The body of a rocking drive axle: it holds the differential and hangs on a pivot pin. Origin mid-axle, x forward, z up.

- Pin: 30 mm, along x, z 149, locked from the right at x −4. Lug faces at x −44 and 66.2, each with a 2 mm bush flange.
- Rear lug: 28 mm thick, radius 35 about the pin, ±37 wide at z 187, where a ±64 bar crosses.
- Rocking: at least 6°, ended by that bar before 8°.
- Plate at z 202; 18 mm plugs pass beneath it.
- Wheel-bearing carriers: 68 mm spigots, 124 mm flanges at y ±57.5, M8 at radius 52, at 30, 150, 210 and 330°.
- Differential: 112 mm across, 89 long, enters from below.
- Gearcase at z −56: M8 at (±46, ±41), 6 mm dowels at (57, −45) and (−57, 45).
- Oil level z −15; filler and breather in front.
- Pin load: 13 kN; 300 a year.

A deep hollow box with a solid saddle on top suits a casting. At 300 a year a sand pattern pays, and ductile iron stands the knocks. It is cast on its side round one core, then milled on all six sides.

The box is 136 × 104 mm. Its room is 116 × 92 mm, so the differential enters from below and the side walls are 6 mm. Round bosses of 124 mm bring the carrier faces out to ±57.5. Posts in the lower corners let the screw holes end blind, so no oil creeps out along the threads.

The top lies at z 181. That leaves 21 mm for the plugs, and the top edge meets the lug's bar at 7°. The rear recess has a radius of 39.5 mm, 4.5 mm clear of the lug. The core steps down beneath it and leaves 8.5 mm of iron; under the pin's bore 11 mm remain.

The filler's lower edge sets the oil level.

The part in CadQuery (millimetres):

```python
"""Gear housing."""

import math
import cadquery as cq

AXLE_Z = 125
HOUSING_Z = 69
PIN_Z = 274
SADDLE_Z = 306
PITCH = {3: 0.5, 4: 0.7, 5: 0.8, 6: 1, 8: 1.25, 10: 1, 12: 1.75}
CORE = {3: 2.5, 4: 3.3, 5: 4.2, 6: 5, 8: 6.8, 10: 9, 12: 10.2}
DOWEL_D = 6
DOWEL_HOLE = 10
DOWEL_FREE = DOWEL_D + 0.02
PORT_D = 10
PORT_DEPTH = 10
PIN_D = 30
LUG_T = 28
BUSH_T = 2
BUSH_END_PLAY = 0.2
BUSH_GAP = BUSH_T + BUSH_END_PLAY
HOUSING_X, HOUSING_W, EDGE = (-72, 64), 104, 1
RECESS_R, RECESS_TOP = 39.5, 43
RECESS_X = HOUSING_X[0] + LUG_T + BUSH_GAP
LOCK_X, LOCK_MOUTH, LOCK_MOUTH_DEPTH = sum(HOUSING_X) / 2, 8.2, 16
BOSS_D, BOSS_Y, CARRIER_D, CARRIER_R, CARRIER_ANGLES, CARRIER_DEPTH = 124, 57.5, 68, 52, (30, 150, 210, 330), 17
ROOM_X, ROOM_W, ROOM_STEPS, ROOM_R = 58, 92, ((50, 61), (-34, 101), 123), 6  # cored room, about the axle
POST_AT, POST_TOP, POST_R = (36, 31), 36, 4  # corner posts, in which all screw holes end blind
FOOT_SCREWS = [(x, y) for x in (-46, 46) for y in (-41, 41)]
FOOT_DOWELS, FOOT_DEPTH = [(57, -45), (-57, 45)], 19
FILLER_AT, BREATHER_AT = (-40, -10), (-18, 78)  # in the front face, about the axle; the oil, 0.4 l, stands at the filler's edge


def polar(r, angle):
    return r * math.cos(math.radians(angle)), r * math.sin(math.radians(angle))


def tapped(part, plane, points, d, depth):
    """A blind thread, drilled two pitches deeper."""
    return part.copyWorkplane(plane).pushPoints(points).cboreHole(CORE[d], d, depth, depth + 2 * PITCH[d])


def pilot_drill(d):
    """The stock drill that goes before a reamer."""
    return round(d - 0.22, 1)


def dowel_hole(part, plane, points, d=DOWEL_FREE, depth=DOWEL_HOLE):
    part = part.copyWorkplane(plane).pushPoints(points).hole(pilot_drill(d), depth + 1)
    return part.copyWorkplane(plane).pushPoints(points).cskHole(d, d + 2 * 0.3, 90, depth)


BOTTOM, TOP, PIVOT = HOUSING_Z - AXLE_Z, SADDLE_Z - AXLE_Z, PIN_Z - AXLE_Z
CARRIER_AT = [polar(CARRIER_R, a) for a in CARRIER_ANGLES]


def housing_room(below):
    """The cored room for the differential, from a level under the housing."""
    (front, front_z), (rear, rear_z), roof = ROOM_STEPS
    room = (
        cq.Workplane("XZ")
        .polyline([
            (-ROOM_X, below), (ROOM_X, below), (ROOM_X, front_z - 8), (front, front_z + 4),
            (front, roof), (rear, roof), (rear, rear_z), (-ROOM_X, rear_z),
        ])
        .close()
        .extrude(ROOM_W / 2, both=True)
        .edges("|Y and (not <Z)")
        .fillet(ROOM_R + 2)
        .faces("|Y")
        .edges("not <Z")
        .fillet(ROOM_R - 2)
    )
    posts = (
        cq.Workplane("XY", origin=(0, 0, below))
        .rarray(2 * (POST_AT[0] + 20), 2 * (POST_AT[1] + 20), 2, 2)
        .rect(40, 40)
        .extrude(POST_TOP - below)
        .edges("not <Z")
        .fillet(POST_R)
    )

    def post_meets_side(edge):
        at = edge.Center()
        return abs(abs(at.x) - POST_AT[0]) < 0.01 and abs(abs(at.y) - ROOM_W / 2) < 0.01

    # the rounding runs on from these edges, over the posts and down their other side
    return room.cut(posts).edges("|Z").filter(post_meets_side).fillet(POST_R - 1)


housing = (
    cq.Workplane("XY", origin=(LOCK_X, 0, BOTTOM))
    .box(HOUSING_X[1] - HOUSING_X[0], HOUSING_W, TOP - BOTTOM, centered=(True, True, False))
    .faces("|Y")
    .edges("not <Z")
    .chamfer(EDGE)
)

boss_foot = math.sqrt((BOSS_D / 2) ** 2 - BOTTOM**2)
boss = (
    cq.Workplane("XZ")
    .moveTo(-boss_foot, BOTTOM)
    .threePointArc((0, BOSS_D / 2), (boss_foot, BOTTOM))
    .close()
    .extrude(BOSS_Y, both=True)
)
housing = housing.union(boss).cut(housing_room(BOTTOM - 10))

# the recess is round about the pin and flares up to the top
lean = math.acos(RECESS_R / math.hypot(RECESS_TOP, TOP - PIVOT)) - math.atan2(TOP - PIVOT, RECESS_TOP)
flare_y, flare_z = RECESS_R * math.cos(lean), PIVOT - RECESS_R * math.sin(lean)
recess = (
    cq.Workplane("YZ", origin=(RECESS_X, 0, 0))
    .moveTo(flare_y, flare_z)
    .lineTo(RECESS_TOP, TOP)
    .lineTo(RECESS_TOP, TOP + 20)
    .lineTo(-RECESS_TOP, TOP + 20)
    .lineTo(-RECESS_TOP, TOP)
    .lineTo(-flare_y, flare_z)
    .threePointArc((0, PIVOT - RECESS_R), (flare_y, flare_z))
    .close()
    .extrude(-(LUG_T + BUSH_GAP))
)
housing = housing.cut(recess)

# pin and its lock
housing = (
    housing.copyWorkplane(cq.Workplane("ZY", origin=(RECESS_X, 0, PIVOT)))
    .cskHole(PIN_D, PIN_D + 2, 90)
    .copyWorkplane(cq.Workplane("XZ", origin=(LOCK_X, -HOUSING_W / 2, PIVOT)))
    .cboreHole(8, LOCK_MOUTH, LOCK_MOUTH_DEPTH, HOUSING_W / 2)
)

# bearing carriers
for side in (-1, 1):
    face = cq.Workplane(cq.Plane(origin=(0, side * BOSS_Y, 0), xDir=(1, 0, 0), normal=(0, side, 0)))
    housing = housing.copyWorkplane(face).cskHole(CARRIER_D, CARRIER_D + 2, 90, BOSS_Y)
    housing = tapped(housing, face, CARRIER_AT, 8, CARRIER_DEPTH)

# foot, seen from below
foot = cq.Workplane("YX", origin=(0, 0, BOTTOM))
housing = tapped(housing, foot, [(y, x) for x, y in FOOT_SCREWS], 8, FOOT_DEPTH)
housing = dowel_hole(housing, foot, [(y, x) for x, y in FOOT_DOWELS])

# oil ports
housing = (
    housing.copyWorkplane(cq.Workplane("YZ", origin=(HOUSING_X[1], 0, 0)))
    .pushPoints([FILLER_AT, BREATHER_AT])
    .cboreHole(CORE[PORT_D], PORT_D, PORT_DEPTH, HOUSING_X[1] - POST_AT[0] + 1)
)

result = housing
```
